The shield closes the back of a servo motor and carries its rear bearing and encoder. Measure from the face that meets the housing: z toward the load, y up, mm.
- Housing: 78.8 square at its rear face, each corner recessed to x and y = 25.4 with a root radius of 7; bore 74.4, 4 deep; M4 screws at (35, 21) and every 90°; dowel 3 at (21, 35), 3 proud.
- Bearing 35×11, z=−1.5 to 9.5. It must slide as the motor warms, but not creep round; a wave washer behind it needs 1.2 of depth and gives 90 N. Radial load 173 N.
- Live pins on a 68 circle end at z=4.3; keep 2 away.
- Encoder carrier behind, on a 24 pilot; M3 at (±23, 0).
- Encoder cover on a flat gasket at z=−6: M2.5 at ±(35, −21) and ±(13.3, 35). Collars 4.6 across enter 1 deep at the first pair.
- Oil mist, IP65, about 95 °C. Yearly need: 30,000.

Register, bearing seat and encoder pilot must share one axis, so they are turned in a single chucking on an A380 die casting.

The register is 74.36 in the 74.4 bore. Its groove has a 72.8 root, which squeezes a 1 mm O-ring by 20%. The register's mouth flares inside to stay 2 mm from the live pins.

The bearing seat is 35.02, loose enough to slide. A second groove, 37.6 across, holds a 1.5 mm O-ring squeezed 13% on the outer ring, so that the ring cannot creep.

The plate is 6 mm thick at its rim and 3.5 mm in its web, with four ribs out from the hub. The M4 heads sit in open pockets on 3 mm floors, outside the gasket's line. One pair of cover screws has threads right through the plate; the other pair is blind.

The model, in CadQuery:

```python
"""Rear shield. z = 0 is the face that meets the housing.

REAR_BEARING_Z, CREEP_RING_Z and SHIELD_Z count from the motor's flange face instead, 74 further toward the load.
"""

import cadquery as cq
from math import cos, hypot, radians, sin, tan

FRAME = 80
BODY_HALF, RECESS_AT, RECESS_R, LOBE_R = 39.4, 25.4, 7, 4  # at the housing's rear face
LOBE_OUT, LOBE_SIDE = 35, 21  # a screw in a lobe
FACE_STOCK, GATE_STOCK = 0.5, 0.8  # on cast faces; the gate lies in the thicker one
HOUSING_L = 74
RIB_T = 3
MOUTH_D = 74.4
CHAMFER, CAST_R = 0.5, 0.8
REAR_BEARING, REAR_BEARING_Z = (15, 35, 11, 21.4), -75.5  # 6202, floating
REAR_SEAT_PLAY = 0.02
CREEP_GROOVE_D = 37.6
CREEP_GROOVE_W = 2
CREEP_RING_Z = REAR_BEARING_Z + REAR_BEARING[2] / 2
WAVE_GAP = 1.2
SHIELD_T, SHIELD_GROW, SHIELD_DRAFT = 6, 0.2, 2
SHIELD_Z = -HOUSING_L
POCKET_R, POCKET_FLOOR, POCKET_DRAFT = 4.8, 3, 4  # open pockets round the shield screws
REGISTER_D, REGISTER_ID, REGISTER_L, REGISTER_FLARE = MOUTH_D - 0.04, 70.4, 3.2, 1.2  # its mouth flares to keep 2 from the coils' pins
O_GROOVE_D = 72.8
O_GROOVE_W = 1.4
O_GROOVE_AT = 0.4
SHIELD_WALL, SHIELD_HUB_D, PILOT_D = 3.5, 42, 24
DOWEL_D = 3
CARRIER_PITCH = 46
COVER_THREAD = 2.5
TOP_SCREW_SIDE = 13.3
STOP_D, STOP_SUNK = 4.6, 1  # collars that locate the cover and limit the gasket's squeeze
SHIELD_SCREWS = [(LOBE_OUT, LOBE_SIDE), (-LOBE_SIDE, LOBE_OUT), (-LOBE_OUT, -LOBE_SIDE), (LOBE_SIDE, -LOBE_OUT)]
SIDE_SCREWS = [(-LOBE_OUT, LOBE_SIDE), (LOBE_OUT, -LOBE_SIDE)]
TOP_SCREWS = [(TOP_SCREW_SIDE, LOBE_OUT), (-TOP_SCREW_SIDE, -LOBE_OUT)]
CARRIER_SCREWS = [(CARRIER_PITCH / 2, 0), (-CARRIER_PITCH / 2, 0)]
DOWEL_AT = (LOBE_SIDE, LOBE_OUT)
TOP_TAP = (COVER_THREAD, 0.45, 4.4, 5.2)
CARRIER_TAP = (3, 0.5, 5, 6.5)
SHIELD_HOLE = 4.5


def slope(degrees):
    return tan(radians(degrees))


def polar(r, degrees):
    return r * cos(radians(degrees)), r * sin(radians(degrees))


def turn(point, degrees):
    c, s = polar(1, degrees)
    return point[0] * c - point[1] * s, point[0] * s + point[1] * c


def profile(points, plane="XZ"):
    """A closed wire through (u, v) or (u, v, corner radius); on XZ it is the half section of a turned shape."""
    frame = cq.Plane.named(plane)
    wire = cq.Wire.makePolygon([frame.toWorldCoords(p[:2]) for p in points], close=True)
    for u, v, r in (p for p in points if len(p) == 3):
        at = frame.toWorldCoords((u, v))
        corner = min(wire.Vertices(), key=lambda vertex: (vertex.Center() - at).Length)
        wire = wire.fillet2D(r, [corner])
    return wire


def turned(points):
    """The solid of revolution about Z with this half section."""
    return cq.Workplane("XZ").add(profile(points)).toPending().revolve(360, (0, 0, 0), (0, 1, 0))


def drafted(start, end, z0, z1):
    """A prism with straight flanks from one outline, laid at z0, to the other at z1."""
    return cq.Solid.makeLoft([start.moved(cq.Location((0, 0, z0))), end.moved(cq.Location((0, 0, z1)))], True)


def body_outline(grow=0):
    """The section of housing, shield and cover."""
    half, recess = BODY_HALF + grow, RECESS_AT + grow
    corner = [(half, recess, LOBE_R + grow), (recess, recess, RECESS_R - grow), (recess, half, LOBE_R + grow)]
    return profile([(*turn(p, 90 * k), p[2]) for k in range(4) for p in corner], "XY")


def lobe_round(screw, r):
    """The lobe of this screw, to r inward of it and rounded by r at that corner."""
    x, y = (c * (1 + (10 - r) / abs(c)) for c in screw)
    return profile([(x - 10, y - 10, r), (x + 10, y - 10, r), (x + 10, y + 10, r), (x - 10, y + 10, r)], "XY")


def tapped(thread, pitch, depth, drilled, point=140):
    """Half section of a blind tapped hole that goes down from z = 0."""
    core = (thread - pitch) / 2
    return [(0, 0), (thread / 2, 0), (thread / 2, -depth), (core, -depth), (core, -drilled), (0, -drilled - core / slope(point / 2))]


def hole_of(*sizes):
    return turned(tapped(*sizes)).val()


def rib_joint(edge):
    """Whether the edge is one where a rib meets the casting."""
    c = edge.Center()
    along, across = turn((abs(c.x), abs(c.y)), -45)
    own = edge.geomType() == "LINE" and c.z > 0  # the rib's top edges stay sharp
    return SHIELD_HUB_D / 2 - 1 < along < REGISTER_ID / 2 + 1 and abs(across) < RIB_T / 2 + 0.1 and not own


def boss_joint(edge):
    """Whether the edge is one where a boss of the encoder's screws meets the casting."""
    c = edge.Center()
    near = hypot(abs(c.x) - CARRIER_PITCH / 2, c.y) < 5 and -2.7 < c.z < 2.6
    rim = c.z > 2.4 and abs(c.x) > 22  # the boss's top edge stays sharp
    return near and edge.geomType() != "LINE" and not rim


def cast_shield():
    """The die casting, with stock on its fitting faces; z = 0 is the face that meets the housing."""
    back, web = -SHIELD_T - FACE_STOCK, SHIELD_WALL - SHIELD_T
    hub, floor = REAR_BEARING_Z + REAR_BEARING[2] - SHIELD_Z, REAR_BEARING_Z - WAVE_GAP - SHIELD_Z + FACE_STOCK
    seat, rim, mouth = REAR_BEARING[1] / 2 - 0.4, REGISTER_L + FACE_STOCK, REGISTER_ID / 2 + REGISTER_FLARE

    shrink = (GATE_STOCK - back) * slope(SHIELD_DRAFT)
    casting = cq.Workplane(obj=drafted(body_outline(SHIELD_GROW), body_outline(SHIELD_GROW - shrink), GATE_STOCK, back))
    widen = (-POCKET_FLOOR - back) * slope(POCKET_DRAFT)
    for screw in SHIELD_SCREWS:
        casting = casting.cut(cq.Workplane(obj=drafted(lobe_round(screw, POCKET_R), lobe_round(screw, POCKET_R + widen), -POCKET_FLOOR, back)))

    root = REGISTER_D / 2 + 0.6
    register = cq.Solid.makeCone(root, REGISTER_D / 2 + 0.4, rim - GATE_STOCK, cq.Vector(0, 0, GATE_STOCK))
    casting = casting.union(cq.Workplane(obj=register))
    casting = casting.edges("%CIRCLE").filter(lambda e: abs(e.radius() - root) < 0.001).fillet(CAST_R)
    casting = casting.union(cq.Workplane("XY").circle(SHIELD_HUB_D / 2 + 1).extrude(hub))
    casting = casting.cut(turned([
        (0, back), (PILOT_D / 2 - 0.8, back), (PILOT_D / 2 - 0.4, floor), (seat - 0.6, floor, 0.8), (seat, hub), (SHIELD_HUB_D / 2, hub, 1),
        (SHIELD_HUB_D / 2 + 0.6, web, 1.5), (REGISTER_ID / 2 - 0.3, web, 1.5), (REGISTER_ID / 2, O_GROOVE_AT + O_GROOVE_W), (mouth, rim), (mouth, hub + 1), (0, hub + 1),
    ]))

    ribs = (
        cq.Workplane("XY", origin=(0, 0, web - 0.5))
        .polarArray((SHIELD_HUB_D + REGISTER_ID) / 4, 45, 360, 4)
        .rect((REGISTER_ID - SHIELD_HUB_D) / 2 + 1.5, RIB_T)
        .extrude(4, taper=5)
    )
    casting = casting.union(ribs).edges().filter(rib_joint).fillet(CAST_R)

    for x, y in CARRIER_SCREWS:  # bosses of the encoder's screws
        casting = casting.union(cq.Workplane(obj=cq.Solid.makeCone(4, 3.5, 5.5, cq.Vector(x, y, web - 0.5))))
    return casting.edges().filter(boss_joint).fillet(CAST_R)


def shield_register():
    return [(REGISTER_ID / 2 - 1, REGISTER_L), (REGISTER_D / 2 - 0.3, REGISTER_L), (REGISTER_D / 2, REGISTER_L - 0.6), (REGISTER_D / 2, 0), (FRAME * 0.62, 0)]


def rear_seat():
    r, hub, floor = (REAR_BEARING[1] + REAR_SEAT_PLAY) / 2, REAR_BEARING_Z + REAR_BEARING[2] - SHIELD_Z, REAR_BEARING_Z - WAVE_GAP - SHIELD_Z
    return [(r + CHAMFER, hub), (r, hub - CHAMFER), (r, floor), (PILOT_D / 2, floor), (PILOT_D / 2, -SHIELD_T)]


back = cq.Plane(origin=(0, 0, -SHIELD_T), xDir=(1, 0, 0), normal=(0, 0, -1))
register, seat = shield_register(), rear_seat()
shield = cast_shield()
shield = shield.cut(turned([*register, (register[-1][0], REGISTER_L + 1), (register[0][0], REGISTER_L + 1)]))
shield = shield.cut(cq.Workplane(back).circle(FRAME).extrude(2))
shield = shield.cut(turned([(0, seat[0][1]), *seat[:-1], (PILOT_D / 2, -SHIELD_T + 0.3), (PILOT_D / 2 + 0.3, -SHIELD_T), (0, -SHIELD_T)]))
shield = shield.cut(
    cq.Workplane("XY", origin=(0, 0, O_GROOVE_AT)).circle(REGISTER_D / 2 + 1).circle(O_GROOVE_D / 2).extrude(O_GROOVE_W)
)
shield = shield.cut(
    cq.Workplane("XY", origin=(0, 0, CREEP_RING_Z - SHIELD_Z - CREEP_GROOVE_W / 2)).circle(CREEP_GROOVE_D / 2).extrude(CREEP_GROOVE_W)
)
for points, diameter in [(SHIELD_SCREWS, SHIELD_HOLE), (SIDE_SCREWS, COVER_THREAD), ([DOWEL_AT], DOWEL_D + 0.2)]:
    shield = shield.cut(cq.Workplane("XY").pushPoints(points).circle(diameter / 2).extrude(-SHIELD_T))

shield = shield.cut(
    cq.Workplane(back).pushPoints([(x, -y) for x, y in SIDE_SCREWS]).circle((STOP_D + 0.2) / 2).extrude(-STOP_SUNK)
)
top_hole, carrier_hole = hole_of(*TOP_TAP, 180), hole_of(*CARRIER_TAP)
shield = shield.cut(
    cq.Workplane(back).pushPoints([(x, -y) for x, y in TOP_SCREWS]).eachpoint(lambda loc: top_hole.moved(loc), useLocalCoordinates=True)
)
shield = shield.cut(
    cq.Workplane(back).pushPoints(CARRIER_SCREWS).eachpoint(lambda loc: carrier_hole.moved(loc), useLocalCoordinates=True)
)

result = shield
```
